- Job: the floor that carries the shelf columns of a tray delivery robot and joins them to its base. 1,500 a year.
- Datum: centre of the plate; x across, y rearward, mm.
- Below: M6 threads in posts at (±149, -176) and in hollow supports at (±168, 93) and (±168, 155). The supports' 9 x 48 cable ducts are centred on (±168, 124).
- Above: four uprights, each with two M6 threads in its foot, at x ±36 and ±64, y ±228.
- M4 fixings: cover brackets screwed from below at (±140, ±209.3); floor moulding (±110, ±120); computer (±80, ±30), whose screw at (80, 30) also holds the ground lead that bonds the plate; loudspeakers (±150, 12) and (±150, -72), which sound downward.
- Covers leave 437 x 497, with bowed sides and 48 corner radii.
- Worst loads: 270 N down on each rear upright at once, or 360 N on one of them.
- Indoors, damp from cleaning.

The rear uprights stand behind and between the supports, so the plate must carry their load sideways and forward in bending. If only the 92 mm strip behind the rear support screws worked, 270 N on each at 118 mm would give about 90 MPa in 5 mm plate, well under the 235 MPa of S235. The 360 N on one alone bend it less.

A flat plate with many holes suits laser cutting, with no tool to pay for. The small holes are drilled and the M4 ones tapped. Powder coat keeps off damp. The M4 threads are plugged while it is put on, so that the screws run in freely and the ground lead's screw meets bare steel.

The outline follows the covers' bowed shape at 435 x 495 mm, about 1 mm clear all round. Frame screws get 6.6 mm holes, and the cover brackets 4.5 mm. Two 11 x 40 mm windows over the ducts leave room for a rubber edge round the cables. Three 5 x 50 mm slots under each loudspeaker let the sound out downward.

The part in CadQuery (millimetres):

```python
"""Deck."""

import math
import cadquery as cq


def tan(degrees):
    return math.tan(math.radians(degrees))


def four(x, y):
    return [(i * x, j * y) for j in (-1, 1) for i in (-1, 1)]


WALL = 3.0  # moulded covers
DRAFT = 1.5
PLAN = (245, 275, 850, 900, 75, 10)  # half width, half length, radius of the sides, ends and corners, and how far the sides' centres cross over for draft at the seam
SKIRT_SCREW_Z = 65
BODY_IN = 7
BODY_CHAMFER = 20
WELL_Y = 215
CLEAR = {3: 3.4, 4: 4.5, 5: 5.5, 6: 6.6}  # clearance holes, ISO 273 medium
BASE_Z = (34, 39)
DECK_Z = (249, 254)
CLIP = (18, 24, 34, 4, 16)  # width, foot, leg, thickness, foot hole from the wall
SLOT_POSTS = [(-149, -176), (149, -176)]
SUPPORTS = [(-168, 124), (168, 124)]
SUPPORT_PORT = 31
DUCT_WINDOW = (11, 40)
DUCT_Y = 127
UPRIGHT, UPRIGHT_X, UPRIGHT_PORT = (40, 20, 800), 50, 14  # 100 apart for the VESA 100 screen
UPRIGHT_Y = WELL_Y + WALL + UPRIGHT[1] / 2
STUDS = (140, 226)
FLOOR_SCREWS = four(110, 120)
UNIT_HOLES = (80, 30)
SPEAKERS = [(-150, -30), (150, -30)]
SPEAKER_HOLES = 42


def centres(plan):
    """The centres of a plan's side, corner and end arcs, in the quarter of +x and +y."""
    a, b, side, end, r, cross = plan
    x, y = a - r, b - r
    for _ in range(40):
        x = a - side + math.sqrt((side - r) ** 2 - (y + cross) ** 2)
        y = b - end + math.sqrt((end - r) ** 2 - x * x)
    return cq.Vector(a - side, -cross), cq.Vector(x, y), cq.Vector(0, b - end)


def barrel(inset=0.0, plan=PLAN):
    """A rectangle with bowed sides and round corners, set in by inset."""
    _, b, side, _, r, cross = plan
    s, c, e = centres(plan)
    p, q = (c + (c - centre).normalized() * (r - inset) for centre in (s, e))
    m = c + ((p + q) * 0.5 - c).normalized() * (r - inset)
    seam, waist = ((s.x + math.sqrt((side - inset) ** 2 - (y + cross) ** 2), y) for y in (0, p.y / 2))
    quarter = [waist, (p.x, p.y), (m.x, m.y), (q.x, q.y)]
    half = [seam, *quarter, (0, b - inset), *((-u, v) for u, v in reversed(quarter))]
    ring = half + [(-u, -v) for u, v in half] + [seam]
    outline = cq.Workplane("XY").moveTo(*seam)
    for k in range(1, len(ring) - 1, 2):
        outline = outline.threePointArc(ring[k], ring[k + 1])
    return outline.close()


THICKNESS = DECK_Z[1] - DECK_Z[0]
DECK_CLIP_HOLES = four(STUDS[0], STUDS[1] - CLIP[4] - (SKIRT_SCREW_Z - BASE_Z[1]) * tan(DRAFT))
DUCTS = [(x, DUCT_Y) for x, _ in SUPPORTS]
SUPPORT_HOLES = [(x, y + s * SUPPORT_PORT) for x, y in SUPPORTS for s in (-1, 1)]
UPRIGHT_HOLES = [(x + s * UPRIGHT_PORT, y) for x, y in four(UPRIGHT_X, UPRIGHT_Y) for s in (-1, 1)]


def pair(x):
    return (-x, x)


def windows(points, size, r):
    return cq.Workplane("XY").pushPoints(points).rect(*size).extrude(THICKNESS).edges("|Z").fillet(r)


result = (
    barrel(BODY_IN + BODY_CHAMFER + 0.5)
    .extrude(THICKNESS)
    .cut(windows(DUCTS, DUCT_WINDOW, 4))
    .cut(windows([(x + u, y) for x, y in SPEAKERS for u in (-9, 0, 9)], (5, 50), 2))  # sound slots
    .pushPoints(SLOT_POSTS + SUPPORT_HOLES + UPRIGHT_HOLES)
    .circle(CLEAR[6] / 2)
    .cutBlind(THICKNESS)
    .pushPoints(DECK_CLIP_HOLES)
    .circle(CLEAR[4] / 2)
    .cutBlind(THICKNESS)
    .pushPoints(FLOOR_SCREWS + four(*UNIT_HOLES) + [(x, y + v) for x, y in SPEAKERS for v in pair(SPEAKER_HOLES)])
    .circle(4 / 2)
    .cutBlind(THICKNESS)
)
```
